Behind one corner of a robot hides its charging socket, and staff should get to it without tools. Design the cover. Datum is the point where the two skirts' outer faces would meet, with heights from the steel deck's top. The skirts end 86 mm from that point on both sides. The 4 mm deck begins 18 mm inside both faces, its corner cut off, 40.3 mm in along the diagonal; you may have holes cut in it. The socket stands on it, 36 mm wide, 48 mm long and 16 mm high, lengthwise on the diagonal with its middle 70 mm in. The cover should hide the gap from 24 mm below the deck upward, and stay below 20 mm, as a safety scanner looks out at 25. The robot's lid begins 40 mm up. Feet and trolleys knock the corner with up to 150 N. We need 400 a year, and 400 more of the same cover with a hole for a push button.

At 800 mouldings of a piece this small, an injection mould pays, and it forms the holding features along with the shell. I use ABS, 2.5 mm thick, with 2 degrees of draft. The outside is a facet between two rounded blends, with legs of 82 mm that leave 4 mm to each skirt. The top is at 19.5 mm, still below 20. Its underside is then at 17 mm, 1 mm above the socket's top. With the top at 18.5 mm there would be no gap, and a socket slightly too high would hold the magnets off the deck.

Two 10 x 3 mm magnets in cored bosses hold it to the steel deck, so it lifts off by hand. Magnets don't resist a sideways knock, so two 10 mm pegs drop into 10.8 mm holes in the deck. Their ends are coned to 4 mm and find the holes from 3 mm aside. Lifted 8 mm, the pegs are free, well below the lid.

Plain 10 mm pegs would be too weak for a knock off the middle. At the facet's end, 11 mm off the diagonal, 150 N puts 109 N on the nearer peg. With 17 mm from roof to deck and a section modulus of 34 mm³ that would be about 54 MPa, and ABS yields at about 45. So each peg's web along the diagonal is widened to 16 mm at the roof, and the wide part ends 0.5 mm above the deck. Its section modulus is 78 mm³, which brings the stress to about 24 MPa.

Two ribs stand on the deck's cut edge and take a push down on the nose. Ribs and pegs' webs are 1.3 mm at their tips, to limit sink marks. Their draft thickens them to 1.7 and 1.8 mm at the roof, 66 and 73% of the wall. The magnets' bosses have walls of 2.1 mm there, 84%. All of these are over the usual 60%, so marks may show on top, most of all over the bosses, and the mould needs a fine texture there to hide them.

The model, in CadQuery:

```python
"""Corner cover. x and y run from the brief's datum along the skirts' faces; z = 0 is the floor, 167 mm below the deck's top."""

import math
import cadquery as cq

SIDES = (1, -1)  # right, then left
RIM_Z = 207
ARCH_Z = 143
CORNER_TOP, CORNER_LEG, CORNER_CUT, CORNER_WALL = 186.5, 82, 30, 2.5  # the roof clears the socket by 1 mm
CORNER_DRAFT = 2
CORNER_MAGNETS, CORNER_PEGS, PEG_D = [(63, 27), (27, 63)], [(74, 40), (40, 74)], 10
PEG_TIP, RIB_T = (4, 4), 1.3  # a peg's coned tip: across its end, long; it finds its hole from 3 mm aside
PEG_WEB = (15.6, 0.5)  # a peg's web along the diagonal, above the deck: wide at its foot (its draft makes that 16 at the roof), clear of the deck
CORNER_RIB = (11, 34, 45)  # two ribs stand on the deck's edge: off the corner's diagonal; from, to along it
FRAME_T = 4
DECK_Z = 163
DECK_TOP = DECK_Z + FRAME_T


def tan(degrees):
    return math.tan(math.radians(degrees))


def corner_body(inset=0.0):
    """A drafted block whose corner at the origin is the corner cover's outside."""
    cut = CORNER_CUT + inset * tan(22.5)
    plan = (
        cq.Sketch()
        .polygon([(cut, inset), (130, inset), (130, 130), (inset, 130), (inset, cut), (cut, inset)])
        .vertices()
        .fillet(24 - inset)
    )
    return (
        cq.Workplane("XY", origin=(0, 0, ARCH_Z))
        .placeSketch(plan)
        .extrude(CORNER_TOP - ARCH_Z - inset, taper=CORNER_DRAFT)
        .faces(">Z")
        .edges()
        .fillet(4 - inset)
    )


def drafted_rib(length, width, high):
    """A sharp-cornered rib on z = 0 that widens towards the roof."""
    growth = 2 * high * tan(0.6)
    return (
        cq.Workplane("XY")
        .rect(length, width)
        .workplane(offset=high)
        .rect(length + growth, width + growth)
        .loft(ruled=True)
    )


def corner_peg():
    """Two crossed ribs with a coned tip, the one along the diagonal widened above the deck; z = 0 is the deck's underside."""
    (tip, long), high = PEG_TIP, CORNER_TOP - CORNER_WALL - DECK_Z
    wide, foot = PEG_WEB[0], FRAME_T + PEG_WEB[1]
    web = (
        drafted_rib(wide, 2 * RIB_T, high - foot)
        .translate((0, 0, foot))
        .rotate((0, 0, 0), (0, 0, 1), 45)
    )
    outline = (
        cq.Workplane("XZ")
        .polyline([(0, -long), (tip / 2, -long), (PEG_D / 2, 0), (PEG_D / 2 + 0.25, high), (0, high)])
        .close()
        .revolve(360, (0, 0, 0), (0, 1, 0))
        .union(web)
    )
    rib = drafted_rib(2 * PEG_D, RIB_T, long + high).translate((0, 0, -long))
    return (
        rib.rotate((0, 0, 0), (0, 0, 1), 45)
        .union(rib.rotate((0, 0, 0), (0, 0, 1), 135))
        .intersect(outline)
    )


def at_points(shape, points, z):
    """Copies of a shape at points on the level z."""
    return (
        cq.Workplane("XY", origin=(0, 0, z))
        .pushPoints(points)
        .eachpoint(lambda loc: shape.moved(loc), useLocalCoordinates=True)
    )


outside, room, peg = corner_body(), corner_body(CORNER_WALL), corner_peg()
legs = (
    cq.Workplane("XY", origin=(0, 0, ARCH_Z))
    .polyline([(-5, -5), (CORNER_LEG, -5), (CORNER_LEG, 48), (48, CORNER_LEG), (-5, CORNER_LEG)])
    .close()
    .extrude(RIM_Z - ARCH_Z, taper=CORNER_DRAFT)
)
cover = outside.cut(room).intersect(legs)

# cored bosses with a seat for a magnet
tall = CORNER_TOP - CORNER_WALL - DECK_TOP
cover = (
    cover.union(at_points(cq.Solid.makeCone(6.3, 6.6, tall), CORNER_MAGNETS, DECK_TOP))
    .cut(at_points(cq.Solid.makeCone(4.7, 4.5, tall), CORNER_MAGNETS, DECK_TOP))
    .cut(at_points(cq.Solid.makeCylinder(5.05, 3), CORNER_MAGNETS, DECK_TOP))
)
cover = (
    cover.edges()
    .filter(lambda root: root.IsClosed() and abs(root.Center().z - (CORNER_TOP - CORNER_WALL)) < 0.01)
    .fillet(0.8)
)

# pegs take a knock into the deck
cover = cover.union(at_points(peg.val(), CORNER_PEGS, DECK_Z))

# ribs take a push on the nose
aside, start, stop = CORNER_RIB
rib = drafted_rib(RIB_T, stop - start, tall)
ribs = at_points(
    rib.val(), [(s * aside, (start + stop) / 2) for s in SIDES], DECK_TOP
).rotate((0, 0, 0), (0, 0, 1), -45)

result = cover.union(ribs)
```
